When someone tugs at the locked lid of a delivery robot, 400 N must pass from the grip on top to the steel striker in the lid's front edge, and not through the thin shell. This part links them inside the lid's nose. Datum: centre plane, the striker's mounting face (distances rearward from it), and the underside of the roof (depths down from it).

- Grip: four 4.2 mm tapping screws driven up from this part, at x = ±17, 20.4 and 50.4 mm back.
- Striker: four 4.2 mm screws at x = ±30, 49 and 77 mm down.
- Lock bolt: 10 mm wide, 73 mm down; it reaches 6.4 mm behind the face.
- Liner: top 7 mm down; front wall 12.4 mm back at its foot, leaning 3 degrees rearward, with a 35 mm corner; flange 87.5 mm down.
- A rib stands 67.4 mm back.
- An antenna lead with a 10 mm plug comes down at x = 0, 19.4 mm back, and leaves to the right.
- Hot sun on the lid; 20 a year.

The room left between roof, liner and rib is an odd shape, and only 20 are needed, so I print it in ASA, which stands the heat under a sunlit roof.

It is a bridge: a head under the roof and two cheeks, 12 mm thick, down to the striker. The cheeks leave 48 mm between them for the bolt. The grip's front screws stand only 7 mm inside the cheeks, so the head hardly bends there. The rear two stand behind the cheeks, over the liner, where the head thins to 6.7 mm. Their half of the pull, 200 N, bends it fore and aft, most of all 12 mm ahead of them, where it is 72 mm wide and 8.7 mm thick: 200 x 12 x 6 / (72 x 8.7²) = 2.6 MPa. At the upper striker screws, less their holes, the cheeks have about 250 mm² together, or 1.6 MPa at 400 N. The bolt pulls on the striker, 8.2 mm ahead of the cheeks' middle, and so bends them too: with a section modulus of 600 mm³ together, that adds 400 x 8.2 / 600 = 5.5 MPa. The 7 MPa in all is still far below the 30 or so that printed ASA bears along its layers.

It is printed lying on its front face. The pull in the cheeks then runs along the layers and doesn't part them. The head's bending does pull across them, but 2.6 MPa is little beside the 15 or so that sound ASA layers hold.

The grip's screw heads sink in 9 mm holes to within 3 mm of the top, out of the liner's way. The back is cut to the liner's shape with 0.2 mm for glue. Two 11 mm ways let the antenna's plug through, down from the roof and out of the right cheek.

CAD program (build123d, mm):

```python
"""Lock saddle. Fills the lid's nose between liner, roof and rib. The grip is screwed to its head and the striker to its cheeks, so a pull goes from one to the other through it.
x to the right, y forward, z up, from the robot's origin on the floor: the striker's mounting face is at y = -97.6, and the roof's underside at z = 611"""

from functools import cache
from build123d import *

SIDES = (1, -1)  # right, left
UP = (Align.CENTER, Align.CENTER, Align.MIN)
CUT = Mode.SUBTRACT
FAR = 1000
CLEAR = {2.2: 2.6, 2.9: 3.2, 3: 3.4, 4: 4.5, 4.2: 4.5, 5: 5.5, 6: 6.6}  # clearance holes
PILOT = {2.2: 1.7, 2.9: 2.3, 4.2: 3.3}  # for tapping screws
ROOF = 626
SKIN, BOND, BED, SEAM = 3, 0.1, 0.2, 0.4  # wall of the panels, glue line, glue line on a formed shell, closed seam
HOLD_Y = -379
MOUTH = (382, 532)
MOUTH_R = 46
LINER_Z = 520.5
LINER_TOP = 604
LINER_DRAFT = 3
LINER_R = 35
LINER_FRONT = -98
BOW_T = 6
FRONT_BOW_Y = -168
CABLE_WAY = 11
SADDLE_W = 72
SADDLE_CHEEK = 12
SADDLE_HEAD = 13
STRIKER_Y = LINER_FRONT + SEAM
STRIKER_SCREWS = [(s * (SADDLE_W - SADDLE_CHEEK) / 2, z) for s in SIDES for z in (534, 562)]
GRIP_SCREWS = [(s * 17, y) for s in SIDES for y in (-148, -118)]
DISH_DEEP = 12
ANTENNA_Y = -117
SADDLE_WAY = (-106, 589)


def level(z):
    return Plane.XY.offset(z)


def block(x0, x1, y0, y1, z0, z1, mode=Mode.ADD):
    """A box between two corners."""
    with Locations(((x0 + x1) / 2, (y0 + y1) / 2, (z0 + z1) / 2)):
        return Box(abs(x1 - x0), abs(y1 - y0), abs(z1 - z0), mode=mode)


def aim(point, way, x_dir=None):
    """A place whose z points along way."""
    return Location(Plane(origin=point, z_dir=way, x_dir=x_dir))


def rod(d, z0, z1, mode=Mode.ADD, at=((0, 0),)):
    """Cylinders along z."""
    with Locations(*[(x, y, (z0 + z1) / 2) for x, y in at]):
        return Cylinder(d / 2, abs(z1 - z0), mode=mode)


def bore(d, start, way, depth, mode=CUT):
    """A cylinder from a point along a way."""
    with Locations(aim(start, way)):
        return Cylinder(d / 2, depth, align=UP, mode=mode)


def outline(plane, *points, radius=0):
    with BuildSketch(plane) as shape:
        Polygon(*points, align=None)
        if radius:
            fillet(shape.vertices(), radius)
    return shape.sketch


def rounded(plane, x0, x1, y0, y1, radius):
    return outline(plane, (x0, y0), (x1, y0), (x1, y1), (x0, y1), radius=radius)


def mouth_outline(grow, z):
    return rounded(level(z), -MOUTH[0] / 2 - grow, MOUTH[0] / 2 + grow, HOLD_Y - MOUTH[1] / 2 - grow, HOLD_Y + MOUTH[1] / 2 + grow, MOUTH_R + grow)


@cache
def liner_form(out):
    """The room under the lid, grown by out."""
    with BuildPart() as form:
        extrude(mouth_outline(out, LINER_Z), amount=LINER_TOP - SKIN + out - LINER_Z, taper=LINER_DRAFT)
        fillet(form.edges().group_by(Axis.Z)[-1], LINER_R - SKIN + out)
    return form.part


SADDLE_TOP = ROOF - DISH_DEEP - SKIN - BOND
HEAD_HOLE = 9

half, inner = SADDLE_W / 2, SADDLE_W / 2 - SADDLE_CHEEK
with BuildPart() as saddle:
    block(-half, half, FRONT_BOW_Y + BOW_T / 2 + BOND, STRIKER_Y, LINER_Z + SKIN + BED, SADDLE_TOP)
    block(-inner, inner, -FAR, FAR, 0, SADDLE_TOP - SADDLE_HEAD, CUT)
    add(liner_form(SKIN + BED), mode=CUT)
    bore(SKIN, (-half, HOLD_Y + MOUTH[1] / 2 + SKIN, LINER_Z + SKIN), (1, 0, 0), SADDLE_W)  # clears the liner's inside corner
    rod(CLEAR[4.2], 0, FAR, CUT, GRIP_SCREWS)
    rod(HEAD_HOLE, 0, SADDLE_TOP - SKIN, CUT, GRIP_SCREWS)
    rod(CABLE_WAY, 0, FAR, CUT, [(0, ANTENNA_Y)])
    bore(CABLE_WAY, (inner, *SADDLE_WAY), (1, 0, 0), SADDLE_CHEEK)
    for x, z in STRIKER_SCREWS:
        bore(PILOT[4.2], (x, STRIKER_Y, z), (0, -1, 0), 20)

result = saddle.part
```
